We need the piece that ties a small lift truck's mast to its welded tower. Four are used per truck, so 1,200 a year.

Take the tower plate's inner face as x = 0, with x pointing inward, and the mast's front face as y = 0. The tower plate is 12.7 mm thick and upright. The mast is a machined steel bar that arrives from behind, after the tower is finished. One M10 screw comes from the front, at x = 25.6, into a thread in the mast. A plain washer of 20 mm goes under its head.

The fork's load tries to tip the mast, which puts up to 2 kN on each screw, along its axis. The tower is a weldment, and its fixing points may stray by 1 mm either way. Other lift parts begin at x = 46, so stay within 45.

The seat is a short bracket loaded across its face. With 2 kN at 25.6 mm from the tower, the root sees 51 Nm. A plate 60 mm high and 12.7 mm thick has a section modulus of 60 × 12.7² / 6 = 1,613 mm³, so the stress is 32 MPa. That stiffness matters more than strength here, since the mast must not nod.

A flat piece welded by its edge does the job without a bend. It is laser cut from S355 and reaches 40 mm inward, which leaves 8 mm of steel beyond the hole and stays within the room. The free corners have a 12 mm radius.

The hole is 12 mm for an M10 screw. That gives 1 mm of play all round, just what the weldment may stray, and the 20 mm washer still covers it. Sideways and in height, the mast can therefore take its own place first, and is only clamped here. Along the screw the hole gives nothing, so the four seats are welded while bolted to a flat gauge plate; otherwise the screws would bend the mast.

The part in build123d (millimetres):

```python
"""Mast seat. Four of these hold the mast by its face; the wide hole takes up what the weldment strays across the screw.

Here x = 0 is the tower plate's inner face and inward is -x; y is the height from the screw, and z runs through the thickness.
TOWER_X and the x of MAST_SCREWS are measured from the truck's middle.
"""

from build123d import *

SIDES = (1, -1)
HALF_INCH = 12.7
TOWER_X = 101.6
MAST_SCREWS = [(76 * s, z) for s in SIDES for z in (440, 795)]
MAST_LUG = (40, 60)

with BuildPart() as seat:
    with BuildSketch() as outline:
        Rectangle(*MAST_LUG, align=(Align.MAX, Align.CENTER))
        fillet(outline.vertices().group_by(Axis.X)[0], 12)
    extrude(amount=HALF_INCH)
    with Locations((MAST_SCREWS[0][0] - TOWER_X, 0)):
        Hole(12 / 2)

result = seat.part
```
